A tubular brush roller turns at 1,000 rpm between a driven end and a free end. This part closes the free end and gives the roller its journal there.

Measure from the tube's end face, outward positive.

- Tube: 20 mm outside. Its bore is 13.4 mm at the face and narrows inward by 0.6° a side. A slot 3 mm wide and 0.9 mm deep crosses the face.
- Bearing: bronze bush, 4 mm bore, from 1.9 to 5.9 mm out.

The worst load is a snag at the roller's 19 mm radius close to this end while the drive stalls at 0.3 N m, so 16 N on the bush. Hair and grit are always about. The part must not turn or work loose in the tube. We need 60,000 a year.

Nylon runs well in a bronze bush and moulds to shape in one piece, so journal, flange and plug are one PA6 part.

The journal is 3.9 mm across, 0.1 mm under the bore, and ends 0.1 mm past the bush. The 16 N acts 2.4 mm from the flange: 38 N mm, or 6.6 MPa. Pressure in the bush is 16/(3.9 × 4) = 1 MPa.

The flange covers the tube's full 20 mm and is 1.5 mm thick, which leaves a 0.4 mm gap to the bush. The plug goes 7 mm deep. At 13.48 mm it presses into the bore by 0.08 mm, with the same taper. A 2.9 mm key in the slot stops it turning.

A 9 mm hollow from behind leaves a 2.2 mm plug wall and a 2.3 mm web under the journal, so no thick lump shrinks.

The model, in CadQuery:

```python
"""Idle cap."""

import cadquery as cq

DRAFT = 0.6
CORE_D = 20
CORE_BORE = 12


def roller_cap():
    """A plug for the core's end, with a key across; z = 0 is the core's end face."""
    flange = cq.Workplane("XY").circle(CORE_D / 2).extrude(1.5)
    plug = (
        cq.Workplane("XY")
        .workplane(invert=True)
        .circle((CORE_BORE + 1.48) / 2)
        .extrude(7, taper=DRAFT)
    )
    key = (
        cq.Workplane("XY", origin=(0, 0, -0.8))
        .rect(CORE_D, 2.9)
        .extrude(0.8)
        .intersect(
            cq.Workplane("XY", origin=(0, 0, -0.8)).circle((CORE_D - 0.4) / 2).extrude(0.8)
        )
    )
    return flange.union(plug).union(key)


def make_idle_cap():
    pocket = cq.Workplane("XY", origin=(0, 0, -7)).circle(9 / 2).extrude(7 - 0.8, taper=DRAFT)
    pin = cq.Workplane("XY", origin=(0, 0, 1.5)).circle(3.9 / 2).extrude(6 - 1.5)
    return roller_cap().cut(pocket).union(pin)


result = make_idle_cap()
```
